One fingertip should free a robot's dust bin and then pull it out. This moving catch rides on the bin, at its rear. In mm from the robot's centre, y forward, z above the floor, catch shut:

- Guides on the bin: upright ribs 41 apart, each with a rail 2 wide at y -152 that reaches in to x ±18.3.
- Spring on (0, -151): outer diameter 9, from z 23 up to z 54, about 3 N. Its seat has a 2 mm floor, z 21 to 23, with a hole of 6.2, reached from below.
- Robot's deck: underside z 71, with a pocket x ±8.6, y -147.4 to -143, closed by glass at z 73.
- Rear band: an opening x ±15.3 from z 51 up; outside radius 163.5.

Foam pushes the bin rearward with 4.4 N. The catch moves down 3, and must snap in by itself when the bin is pushed home. It gets wet. 50,000 a year.

Tooth, finger scoop and guide plate are one ABS moulding, so the fingertip acts directly on the tooth.

The tooth rises 1.8 mm into the deck's pocket, and the 3 mm stroke clears it by 1.2 mm. Its rear face is within 1° of upright, so the foam's 4.4 N can't push it down. Its front edge slopes at 45°, so the deck presses it down as the bin goes in.

The scoop is 26 mm wide, for one finger. At its outer end stands a lip 2.5 mm high: the finger presses down first, then pulls on the lip.

The plate is 2 mm thick. Notches in it run on the two rails with 0.15 mm of play each side, which keeps it from shifting fore and aft and from twisting. One side edge is set back 0.3 mm, so that the stub of the mould's gate can't rub on the guide.

A stem runs down inside the spring and through the seat's hole, with about 0.15 mm of play all round. That hole is 31 mm below the plate, so the stem keeps the plate level within 1° when pressed off centre. A screw and washer under the bin's seat hold it and set the upper stop.

The model, in CadQuery:

```python
"""Latch. A fingertip in its scoop presses it down, out of its pocket in the top shell, and pulls the bin out by its lip"""

import math
import cadquery as cq

INNER_WALL = 2.0
TALL_DRAFT = 0.55
GATE_FLAT = 0.3  # the gated edge is set back, so that its stub clears the guide
PILOT = 2.3
SEAM = 22
DECK = 71
BODY_R = 163.5
BIN_TOP = 70.5
LATCH_Y, LATCH_Z, LATCH_STROKE, SEAT_Z = -151, 54, 3, 21
LATCH_HALF, RAIL_X, RAIL_Y, RAIL_W, RAIL_PLAY = 20.2, 18, LATCH_Y - 1, 2.6, 0.15
TOOTH_HALF, TOOTH_Y, TOOTH_TOP = 8, (LATCH_Y + 3.5, LATCH_Y + 7), DECK + 1.8  # the foam pushes it against the back of its pocket


def lean(height, draft=TALL_DRAFT):
    return height * math.tan(math.radians(draft))


def block(x0, x1, y0, y1, z0, z1, draft=0):
    """A rectangle drawn from z0 to z1; it narrows by the draft on the way."""
    return (
        cq.Workplane("XY", origin=((x0 + x1) / 2, (y0 + y1) / 2, z0))
        .rect(x1 - x0, y1 - y0)
        .extrude(z1 - z0, taper=draft)
    )


def cone(r, z0, z1, y=0, draft=TALL_DRAFT):
    """A disc drawn from z0 to z1; it narrows by the draft on the way."""
    height = abs(z1 - z0)
    way = cq.Vector(0, 0, math.copysign(1, z1 - z0))
    return cq.Workplane(obj=cq.Solid.makeCone(r, r - lean(height, draft), height, cq.Vector(0, y, z0), way))


def scoop(z1):
    """The drafted outside of the scoop, from the top of the plate to z1."""
    return block(-15, 15, -175, TOOTH_Y[1], top, z1, TALL_DRAFT).intersect(cone(BODY_R - 0.5, top, z1))


top = LATCH_Z + INNER_WALL
notch = RAIL_W / 2 - lean(LATCH_Z - LATCH_STROKE - SEAM) + RAIL_PLAY

# plate, notched for the rails
plate = block(-LATCH_HALF, LATCH_HALF - GATE_FLAT, LATCH_Y - 7, LATCH_Y + 8.1, LATCH_Z, top).edges("|Z").fillet(1)
rim = cq.Workplane("XY", origin=(0, 0, LATCH_Z)).circle(BODY_R - 0.5).extrude(INNER_WALL)
plate = plate.union(block(-15, 15, -175, TOOTH_Y[1], LATCH_Z, top).intersect(rim))
for x0, x1 in [(RAIL_X - 0.2, LATCH_HALF + 1), (-LATCH_HALF - 1, -RAIL_X + 0.2)]:
    plate = plate.cut(block(x0, x1, RAIL_Y - notch, RAIL_Y + notch, LATCH_Z, top))

# walls of the scoop, open to the front
wall_top = BIN_TOP - 0.2
spread = lean(wall_top - top)
walls = scoop(wall_top).cut(
    block(-13.2 - spread, 13.2 + spread, -175, TOOTH_Y[1] - 2.2 + spread, wall_top, top, TALL_DRAFT)
)

# lip
lip = scoop(top + 2.5).cut(cone(BODY_R - 2.5, top, top + 2.5, draft=-TALL_DRAFT))

# tooth
tooth = block(-TOOTH_HALF, TOOTH_HALF, *TOOTH_Y, top, TOOTH_TOP, TALL_DRAFT)
lead_in = (
    cq.Workplane("YZ")
    .polyline([(TOOTH_Y[1] - 2.4, TOOTH_TOP), (TOOTH_Y[1] + 1, TOOTH_TOP - 3.4), (TOOTH_Y[1] + 1, TOOTH_TOP)])
    .close()
    .extrude(10, both=True)
)
tooth = tooth.cut(lead_in)

# blind hole for a thread-forming screw, with a lead-in at its mouth
pilot = (
    cq.Workplane("XZ", origin=(0, LATCH_Y, 0))
    .polyline([
        (0, SEAT_Z),
        (PILOT / 2 + 0.3, SEAT_Z),
        (PILOT / 2, SEAT_Z + 0.4),
        (PILOT / 2 - lean(10), SEAT_Z + 10),
        (0, SEAT_Z + 10),
    ])
    .close()
    .revolve(360, (0, 0, 0), (0, 1, 0))
)

result = (
    plate.union(walls)
    .union(lip)
    .union(tooth)
    .union(cone(6.5 / 2, LATCH_Z, SEAT_Z, LATCH_Y))
    .cut(cone(3.2 / 2, top, SEAT_Z + 11.5, LATCH_Y))
    .cut(pilot)
)
```
